Each stand uses three of these, so 60,000 a year. The arm reaches out from a central hub and holds a snare drum's lower hoop through a rubber tip, which will be made to fit your end.

Measured along the arm from its hub pivot: a link joins it at 77.5 mm, lying flat against its side. Hub and link rivets are 5 mm. The hub's fork is 3.62 mm wide and stands upright, 27 mm from the drum's centre line. Hoops are 345 to 370 mm across; the tip's face lies 6 mm inside your end's mid-plane.

The arm works between 3° and 86° above horizontal. On the largest hoop it stands at about 22°, and the hoop pushes back outward with 90 N. A knock may add 100 N downward. It must support the hoop from below, hold it from outside, and not take a set. Bright finish.

Near the hub the arm must stand on edge to fit its fork; under the hoop it should lie flat. One 15 × 3.42 mm bar does both with a quarter twist, spread over 39 mm so that it forms cold. At 180 mm the end turns up 34.5 mm to hold the hoop from outside.

The weakest place is partway into the twist, 55 mm short of the hoop, where the tilted section has a modulus of about 31 mm³. There the hoop's 90 N acts 27 mm higher and gives about 80 MPa. The 100 N knock acts 49 mm further out and adds about 160 MPa. Together that is about 240 MPa: too much for mild steel at 235, and safe in S355.

The bar is blanked flat, then twisted, bent and pierced, which is cheap at 60,000 a year. The inside of the bend is about one thickness in radius, and the rivet holes are 5.1 mm. Tumbling rounds the edges before chrome-plating.

CAD program (CadQuery, mm):

```python
"""Arm."""

import cadquery as cq

RIVET_HOLE = 5.1
BAR_T = 3.42
ARM_W, ARM_JOINT, TWIST_FROM, TWIST_TO, ARM_L = 15, 77.5, 95, 134, 180
ARM_UPTURN, ARM_BEND_R = 34.5, 5.2
STRIP_END = 7.5
STRIP_CORNER = 4


def upturn(length, width, thickness):
    """The end of an arm: a flat bar that runs along x to the origin and turns up there."""
    path = (
        cq.Workplane("XZ")
        .moveTo(-length, 0)
        .lineTo(-ARM_BEND_R, 0)
        .tangentArcPoint((0, ARM_BEND_R), relative=False)
        .lineTo(0, ARM_UPTURN)
    )
    return cq.Workplane("YZ", origin=(-length, 0, 0)).rect(width, thickness).sweep(path)


arm = (
    cq.Workplane("XZ", origin=(-STRIP_END, 0, 0))
    .box(STRIP_END + TWIST_FROM, ARM_W, BAR_T, centered=(False, True, True))
    .edges("|Y and <X")
    .fillet(STRIP_CORNER)
    .faces("<Y")
    .workplane(origin=(0, 0, 0))
    .pushPoints([(0, 0), (ARM_JOINT, 0)])
    .hole(RIVET_HOLE)
)
# Quarter twist
twist = (
    cq.Workplane("YZ", origin=(TWIST_FROM, 0, 0))
    .rect(BAR_T, ARM_W)
    .twistExtrude(TWIST_TO - TWIST_FROM, 90)
)
arm = arm.union(twist).union(upturn(ARM_L - TWIST_TO, ARM_W, BAR_T).translate((ARM_L, 0, 0)))

result = arm
```
